To open a wafer pod, a load port reaches into the pod's door with two keys and turns them by 90°. Design the key. Distances are from the port door's front face.

- The pod's latch takes a head 13 × 5 mm and 4 mm thick, its back 4.5 mm before the face, on a stem of 5 mm at most.
- The key is fitted from behind, through a 15 mm hole in the door, which is 12 mm thick. That hole should stay as closed as possible.
- Two bearings, bore 8 mm, lie 12 to 17 and 24 to 29 mm behind the face. Their inner rings are 10.6 mm across, and their outer rings begin at 11.
- A lever, bore 8 mm, lies 30 to 36 mm behind, with a 3 mm cross pin at 33. Seen from the front with the head upright, the lever points 45° down to the left, and the pin is square to it.
- One stuck latch puts 6.7 N·m on its key.
- 800 a year; clean room.

The stem decides the material. The latch allows 5 mm, and I make it 4.95. At 6.7 N·m its shear stress is 16 × 6,700 / (π × 4.95³) = 281 MPa. Annealed 303 yields in shear at about 140 MPa and would twist. Aged 17-4PH bears over 400, and bar that is sold aged needs no heat treatment after turning.

The head measures 13.2 mm over its rounded corners, so the door's hole must be wide. A collar of 14.5 mm behind the stem fills that hole to a gap of 0.25 mm all round, and ends 0.2 mm behind the door's face.

Next comes a step of 10.5 mm, which touches only the first bearing's inner ring. One journal of 7.98 mm then carries both bearings and the lever.

Journal, collar and stem are turned in one chucking, so they run true. The head is milled, and the cross hole is placed from it at 45°, because that angle sets where the key starts and ends its turn.

The part in CadQuery (millimetres):

```python
"""Latch key. z runs rearward from the door's rear face, 12 behind its front face; seen from the front, x points right and y down."""

import cadquery as cq

KEY_STEM = 4.95
KEY_NECK = 4.5
KEY_COLLAR = 14.5
KEY_HEAD, KEY_CHAMFER, KEY_SUNK = (5, 13, 4), 0.5, 0.2
PRESS, SLIP = 0.02, 0.02
DOOR_T = 12
JOURNAL = 8
BEARING_SPAN = 17
RING_D = 10.5
LEVER_T = 6
LEVER_HUB = 16
HUB_SEAT = JOURNAL - SLIP
KEY_LEVER_TURN = 135


def turned(points):
    """(diameter, z) round the z axis."""
    return (
        cq.Workplane("XZ")
        .polyline([(d / 2, z) for d, z in points])
        .close()
        .revolve(360, (0, 0, 0), (0, 1, 0))
    )


def pin_hole(turn, z):
    """For the cross pin of a hub that is turned by so many degrees."""
    return (
        cq.Workplane("XZ", origin=(0, 0, z))
        .circle((3 - PRESS) / 2)
        .extrude(LEVER_HUB, both=True)
        .rotate((0, 0, 0), (0, 0, 1), turn)
    )


def journal(end):
    """From a shaft's shoulder on: one seat for the bearings and the lever."""
    return [(RING_D, 0), (HUB_SEAT, 0), (HUB_SEAT, end - 0.5), (HUB_SEAT - 1, end), (0, end)]


end, neck = BEARING_SPAN + LEVER_T + 2, -DOOR_T - KEY_NECK
head = (
    cq.Workplane("XY", origin=(0, 0, neck - KEY_HEAD[2]))
    .box(*KEY_HEAD, centered=(True, True, False))
    .edges("|Z")
    .fillet(1.5)
    .faces("<Z")
    .edges()
    .chamfer(KEY_CHAMFER)
)
shaft = turned([
    (0, neck),
    (KEY_STEM, neck),
    (KEY_STEM, KEY_SUNK - DOOR_T),
    (KEY_COLLAR, KEY_SUNK - DOOR_T),
    (KEY_COLLAR, -1),
    (RING_D, -1),
    *journal(end),
])
key = head.union(shaft).cut(pin_hole(KEY_LEVER_TURN, BEARING_SPAN + 1 + LEVER_T / 2))

result = key
```
